- Fixed axle end for a conveyor roller in a chilled, often wet cabinet. The roller turns on it; the stub stands still.
- Datum: the inner face of a 1.5 mm steel cheek.
- An M5 × 10 screw comes through the cheek from outside. At some places it passes a slot 5.5 mm wide, along which the stub is shifted to tension the belt.
- A 6800 bearing (bore 10, width 5) must sit with its near face 3.5 mm from the datum. Its inner ring is 12.9 mm across; nothing fixed may touch the outer ring.
- The roller's recess ends 10.5 mm from the datum.
- Load: 100 N across the axis.
- The bearing is slipped on by hand.
- 600 a year.

Three diameters on one axis make this a bar-lathe part. Stainless 303 cuts freely and needs no plating in the damp.

The shoulder does two jobs. Its 3.5 mm length sets the bearing's distance from the cheek, and its 12.6 mm diameter bears on the inner ring alone. The same diameter bridges the 5.5 mm slot with 3.5 mm of metal each side, so the screw can clamp the stub anywhere along it.

The seat is 9.98 mm, a slip fit in the 10 mm bore. It ends 10 mm from the cheek, past the bearing and 0.5 mm short of the recess's end, with a small chamfer to lead the bearing on.

An M5 thread runs right through. The screw reaches 8.5 mm into it, so it always clamps before it runs out of thread.

The model, in FreeCAD:

```python
"""Roller stub. From the bed's cheek inward; tapped M5."""

import FreeCAD as App
import Part
from FreeCAD import Vector

BELT_W = 220
BED_W = 232
BED_T = 1.5
ROLLER_BEARING, STUB_L = (10, 12.9, 19, 5), 10  # 6800
STUB_GAP = BED_W / 2 - BED_T - BELT_W / 2 - 1


def turned(*corners):
    """Revolves corners (radius, z) about z."""
    points = [Vector(r, 0, z) for r, z in corners]
    face = Part.Face(Part.makePolygon(points + points[:1]))
    return face.revolve(Vector(0, 0, 0), Vector(0, 0, 1), 360)


gap, seat = STUB_GAP, ROLLER_BEARING[0] / 2 - 0.01
stub = turned((2.5, 0), (6.3, 0), (6.3, gap), (seat, gap), (seat, STUB_L - 0.5), (seat - 0.5, STUB_L), (2.5, STUB_L))

result = stub
Part.show(result)
```
